Each pump has four one-way gas valves, all alike, so we need 12,000 of this piece a year. It lets gas through one way and closes by itself 1,400 times a minute.

The valve lies between two flat plastic plates. One has a round recess, 19 mm across and 0.9 mm deep, to locate and clamp the piece. On the closed side a port of 6.5 mm opens at the recess's centre, and must be sealed against 1 bar. On the other side lies a pocket, 15 x 11.5 mm and 2.2 mm deep, into which the valve may open. Gas leaves through two holes in the pocket's floor. The piece meets water, ethanol and acetone vapour at 5 to 40 °C, sometimes with drops of liquid. Users take it out to rinse it and put it back without tools.

One flat piece can be seat seal, hinge and spring together. I cut it from 1.2 mm EPDM sheet with a die, which leaves nothing to assemble. EPDM withstands all three vapours and their drops; fluoro-rubber must not be used, as acetone swells it badly and the flap would warp and leak.

The disc is 18.5 mm across, so it drops into the recess with 0.25 mm round it. The plates squeeze its rim from 1.2 to 0.9 mm, or by 25%.

A slot 2.3 mm wide frees a 10 mm flap in the middle. The flap overlaps the port by 1.75 mm all round. Shut, it holds back 0.1 x 33 = 3.3 N.

A neck 5 mm wide joins it to the rim and springs it closed. Opened by 11°, its tip moves 1.9 mm and stays inside the pocket. The slot's corners at the neck are rounded by 0.6 mm, since that is where the rubber bends.

CAD program (OpenSCAD, mm):

```openscad
// Valve disc. Clamped by its rim; the flap in its middle lies shut by its own spring.

$fn = 96;

valve_d = 18.5;
valve_t = 1.2;
window_d = 14.6;
flap_d = 10;
flap_neck = 5;
slot_r = 0.6;

module slot() {
    offset(r = slot_r) offset(delta = -slot_r)
        difference() {
            circle(d = window_d);
            circle(d = flap_d);
            translate([-flap_neck / 2, -window_d])
                square([flap_neck, window_d]);
        }
}

linear_extrude(height = valve_t, center = true)
    difference() {
        circle(d = valve_d);
        slot();
    }
```
